A swinging arm with a screen and keyboard is bolted to the side of a cabinet whose wall is only 1.2 mm steel. We need a support behind that wall which takes the arm's load to the deck.

Datum: the wall's inner face and the deck's top, at the arm's middle. The arm's bracket lies outside, 76 wide, from 43 to 113 high. Its four M6 screws come through the wall at 29 either side of the middle, 69 and 90 high. The deck is 10 mm aluminium and may be tapped, but it starts only 29 mm in from the wall. Inside, 79 mm of depth is free.

With the arm stretched out and a person leaning on it, the support is tipped outwards by 110 N m about the deck's edge. The screws outside must go in without anyone holding a nut. 60 a year.

A sawn length of rolled steel angle, 125 x 75 x 12, already has the shape needed: one leg behind the bracket, one on the deck. It only wants drilling and tapping, with no weld at the corner where the moment turns.

The piece is 76 long, as wide as the bracket. Its 125 leg backs the bracket's full height, so the thin wall is clamped between two stiff faces. Four M6 threads in that leg take the outside screws without nuts.

The foot reaches 75 in, because the first 29 mm hang beyond the deck. Four 6.6 holes lie 36 and 64 from the wall. The inner pair carries most of the tipping, about 1.5 kN a screw.

The foot is weakest across its first row of holes: 110 N m on 62.8 x 12 gives 73 MPa, against a yield of 235 for S235.

The part in CadQuery (millimetres):

```python
"""Arm post. Its outer corner lies along y."""

import cadquery as cq

DECK_TOP = 857
LINK_Z = 918
CLEVIS_W = 76
CLEVIS_BOLTS = [(y, z) for y in (-29, 29) for z in (8, 29)]
ARM_POST, ARM_POST_HOLES = (75, 125, 12), [(x, y) for x in (36, 64) for y in (-24, 24)]
FREE = {3: 3.4, 4: 4.5, 5: 5.5, 6: 6.6, 8: 9}


def shifted(points, dx, dy):
    return [(x + dx, y + dy) for x, y in points]


foot, height, t = ARM_POST
part = (
    cq.Workplane("XZ")
    .polyline([(0, 0), (foot, 0), (foot, t), (t, t), (t, height), (0, height)])
    .close()
    .extrude(CLEVIS_W / 2, both=True)
)
foot_holes = cq.Workplane("XY").pushPoints(ARM_POST_HOLES).circle(FREE[6] / 2).extrude(t)
clevis_holes = (
    cq.Workplane("YZ")
    .pushPoints(shifted(CLEVIS_BOLTS, 0, LINK_Z - DECK_TOP))
    .circle(6 / 2)
    .extrude(t)
)

result = part.cut(foot_holes).cut(clevis_holes)
```
